- Closes the rear end of a warehouse robot below its top cover.
- Datum: the robot's centre at floor level, x to the rear.
- The cover, 2 mm thick, has a nose at x = 510, 200 mm wide; ends swept back 22°; corners of radius 105; sides at y = ±360. Its lip ends 250 mm up. Its side skirts begin at x = 216 at the bottom.
- Laser scanner: axis at x = 464, window from 141 to 173 mm up, needs a free view of 180°.
- On each swept face, measured from the nose's edge: a 68 mm switch dish at 89 mm, 73 mm up; a lamp at 125 mm, 216 mm up, 45 mm high, 146 mm wide above and 84 below.
- Two 22 mm panel devices in the nose, at y = ±60, 215 mm up.
- Floor clearance at least 20 mm.
- 300 a year; no large press tools.

The shape is a strip bent round vertical lines only, so it needs no press tool. A blank of 2 mm DC01 is laser-cut with its openings, bent at the nose's two edges and rolled at the corners.

The outside lies 3 mm inside the cover's, which leaves 1 mm behind the cover's sheet. It runs from 25 to 275 mm up, so the lip overlaps it by 25 mm, and ends at x = 200, at least 16 mm behind the side skirts.

The scanner's slot is 34 mm high, 1 mm more than the window above and below. It runs 130 mm along each swept face, to x = 458. That is just behind the scanner's axis, so the view at the slot's mid-height is a full 180°. A 40 mm wide notch rises from its middle.

The dishes get 68 mm holes and the lamps rounded trapezoids. The panel devices get standard 22.3 mm holes.

The part in CadQuery (millimetres):

```python
"""Rear fascia.

Drawn with its nose at -x, from the robot's centre at floor level; a half turn about z brings it to the rear.
"""

import math
import cadquery as cq


def sin(degrees):
    return math.sin(math.radians(degrees))


def cos(degrees):
    return math.cos(math.radians(degrees))


def tan(degrees):
    return math.tan(math.radians(degrees))


LENGTH = 1020
WIDTH = 720
SIDES = (-1, 1)  # toward -y, toward +y, as drawn
SKIN_T = 2
SKIRT_Z = 25
NOSE_HALF, FACET_ANGLE, CORNER_R = 100, 22, 105
CORNER_TURN = 90 - FACET_ANGLE
CORNER_X = LENGTH / 2 - (WIDTH / 2 - NOSE_HALF) * tan(FACET_ANGLE) - CORNER_R * tan(CORNER_TURN / 2)
FASCIA_INSET, FASCIA_TOP, FASCIA_END_X, KINK_R = 3, 275, 200, 10
FASCIA_X = LENGTH / 2 - FASCIA_INSET
KINK_Y = NOSE_HALF - FASCIA_INSET * tan(FACET_ANGLE / 2)
SLOT_Z, SLOT_H, SLOT_END_U = 157, 34, 130  # u runs along a facet from the nose
NOTCH_W, NOTCH_TOP = 40, 201
LAMP_U, LAMP_Z = 125, 216
LAMP_OUTLINE = [(-76, 22), (-38, -23), (46, -23), (70, 22)]
LAMP_R = 4
DISH_U = 89
DISH_Z = 73
DISH_D = 68
SWITCH_HOLE = 22.3  # IEC 60947-5-1, 22 mm
SERVICE_Y = 60
SERVICE_Z = 215


def on_facet(side, u, z, out=0):
    """On the outside of the swept face on that side, u from the nose's edge and z above the floor."""
    s, c = sin(FACET_ANGLE), cos(FACET_ANGLE)
    origin = (-FASCIA_X + u * s - out * c, side * (KINK_Y + u * c + out * s), z)
    return cq.Plane(origin=origin, xDir=(-side * s, -c, 0), normal=(-c, side * s, 0))


NOSE = cq.Plane(origin=(-FASCIA_X, 0, 0), xDir=(0, -1, 0), normal=(-1, 0, 0))


def body(inset, kink_r):
    """The nose end of the body, so far inside the cover's outline."""
    nose_x, nose_y = LENGTH / 2 - inset, NOSE_HALF - inset * tan(FACET_ANGLE / 2)
    corner_x, corner_y = CORNER_X + (CORNER_R - inset) * tan(CORNER_TURN / 2), WIDTH / 2 - inset
    return (
        cq.Workplane("XY", origin=(0, 0, SKIRT_Z))
        .polyline([
            (-FASCIA_END_X, corner_y),
            (-corner_x, corner_y),
            (-nose_x, nose_y),
            (-nose_x, -nose_y),
            (-corner_x, -corner_y),
            (-FASCIA_END_X, -corner_y),
        ])
        .close()
        .extrude(FASCIA_TOP - SKIRT_Z)
        .edges("|Z").edges(">>X[1]").fillet(CORNER_R - inset)
        .edges("|Z").edges("<X").fillet(kink_r)
    )


def drill(place, d):
    return cq.Workplane(place).circle(d / 2).extrude(3 * SKIN_T, both=True)


def lamp_opening(side):
    points = [(-side * x, y) for x, y in LAMP_OUTLINE]
    outline = cq.Sketch().polygon(points + points[:1]).vertices().fillet(LAMP_R).reset()
    return cq.Workplane(on_facet(side, LAMP_U, LAMP_Z)).placeSketch(outline).extrude(3 * SKIN_T, both=True)


fascia = body(FASCIA_INSET, KINK_R + SKIN_T).cut(body(FASCIA_INSET + SKIN_T, KINK_R))

slot_end = SLOT_END_U - SLOT_H / 2
slot_corners = [
    on_facet(side, slot_end, 0, out).origin.toTuple()[:2]
    for side in SIDES
    for out in (60 * side, -60 * side)
]
slot = (  # the scanner's slot
    cq.Workplane("XY", origin=(0, 0, SLOT_Z))
    .polyline(slot_corners)
    .close()
    .extrude(SLOT_H / 2, both=True)
)
notch = (
    cq.Workplane(NOSE)
    .center(0, (SLOT_Z + NOTCH_TOP) / 2)
    .rect(NOTCH_W, NOTCH_TOP - SLOT_Z)
    .extrude(3 * SKIN_T, both=True)
    .edges("|X")
    .fillet(3)
)
fascia = fascia.cut(slot).cut(notch)

for side in SIDES:
    fascia = (
        fascia
        .cut(drill(on_facet(side, slot_end, SLOT_Z), SLOT_H))
        .cut(drill(on_facet(side, DISH_U, DISH_Z), DISH_D))
        .cut(lamp_opening(side))
    )

service_holes = (
    cq.Workplane(NOSE)
    .pushPoints([(side * SERVICE_Y, SERVICE_Z) for side in SIDES])
    .circle(SWITCH_HOLE / 2)
    .extrude(3 * SKIN_T, both=True)
)

result = fascia.cut(service_holes)
```
